- Drives a robot axis along a straight rack. Three axes use the same piece: 120 a year.
- Rack: module 3, 20 degree pressure angle, hardened. Its distance from the shaft can be set to suit.
- Datum: a plane across the shaft, z toward the gearbox. The rack's teeth reach from z 0 or below to z 29.
- Gearbox shaft: 25.04 mm diameter, for a press fit in a 25 mm bore, from z 6 to a shoulder at z 34, with an 8 x 7 x 22 mm round-ended parallel key. Only the fit holds the pinion along the shaft.
- Torque: at most 140 Nm, in both directions, with frequent reversals.
- The fastest shaft turns at 643 rpm and should move its axis at about 2 m/s.
- The axis must stop accurately, so play has to be small.
- Grease, indoor air.

Speed sets the diameter: 2 m/s at 643 rpm needs about 59 mm. Twenty teeth of module 3 give 60 mm and 2.02 m/s, and at that number the roots are not undercut.

At 140 Nm the tooth force is 140 / 0.03 = 4.7 kN. The pinion is 28 mm wide and fills the shaft's seat up to the shoulder, but only 23 mm of it meets the rack. Bending at the tooth root is then 4,670 / (23 x 3 x 0.32) = 211 MPa. With constant reversals that calls for 42CrMo4 hardened to 50 HRC.

The teeth are 0.1 mm thinner than half a pitch, enough to run freely with little play.

The bore is 25 mm with a standard keyway, 3.3 mm deep. Over it 10 mm of steel remains to the tooth root.

The bore is 0.04 mm smaller than the shaft. That grips with about 125 MPa, which carries over 300 Nm by friction and keeps the pinion in place. The key alone would bear 11,200 / (14 x 3) = 267 MPa, too much with reversals, so the bore must not be ground to a sliding fit. At 200 °C the bore is 0.05 mm wider, and the pinion goes on without a blow to the gearbox's bearings.

The blank is turned, broached and hobbed, then hardened. The bore is ground last, so the teeth run true to the shaft.

The part in build123d (millimetres):

```python
"""Pinion."""

import math
from build123d import *

CUT = Mode.SUBTRACT


def both(half):
    return (-half, half)


MODULE = 3
PINION_TEETH = 20
PINION_Z = (6, 34)
PINION_R, TOOTH_PITCH = MODULE * PINION_TEETH / 2, math.pi * MODULE
DRIVE_SHAFT_D = 25


def point(axis, along, spot):
    """A point from its place along an axis and its two other coordinates, in the order x, y, z."""
    xyz = list(spot)
    xyz.insert("XYZ".index(axis), along)
    return tuple(xyz)


def block(x, y, z, mode=Mode.ADD):
    """A box between two values on each axis."""
    with Locations(tuple(sum(span) / 2 for span in (x, y, z))):
        Box(*(abs(b - a) for a, b in (x, y, z)), mode=mode)


def rod(axis, d, span, spots=((0, 0),), mode=Mode.ADD):
    """Cylinders along an axis, one at each spot."""
    with Locations(*(point(axis, sum(span) / 2, spot) for spot in spots)):
        Cylinder(d / 2, abs(span[1] - span[0]), rotation={"X": (0, 90, 0), "Y": (90, 0, 0), "Z": (0, 0, 0)}[axis], mode=mode)


def bore(axis, d, span, spots=((0, 0),)):
    rod(axis, d, span, spots, CUT)


base, root, tip = PINION_R * math.cos(math.radians(20)), PINION_R - 1.25 * MODULE, PINION_R + MODULE
involute = lambda r: math.tan(a := math.acos(min(base / r, 1))) - a
half = lambda r: (TOOTH_PITCH / 2 - 0.1) / 2 / PINION_R + involute(PINION_R) - involute(r)
radii = [base + (tip - base) * k / 5 for k in range(6)]
with BuildPart() as pinion:
    with BuildSketch(Plane.XY.offset(PINION_Z[0])):
        with BuildLine():
            for n in range(PINION_TEETH):
                middle, step = 2 * math.pi * n / PINION_TEETH, 2 * math.pi / PINION_TEETH
                at = lambda r, a: (r * math.cos(middle + a), r * math.sin(middle + a))
                for s in (-1, 1):
                    Line(at(root, s * half(base)), at(base, s * half(base)))
                    Spline(*(at(r, s * half(r)) for r in radii))
                ThreePointArc(at(tip, -half(tip)), at(tip, 0), at(tip, half(tip)))
                ThreePointArc(at(root, half(base)), at(root, step / 2), at(root, step - half(base)))
        make_face()
    extrude(amount=PINION_Z[1] - PINION_Z[0])
    bore("Z", DRIVE_SHAFT_D, PINION_Z)
    block(both(4), (0, DRIVE_SHAFT_D / 2 + 3.3), PINION_Z, CUT)  # DIN 6885 keyway

result = pinion.part
```
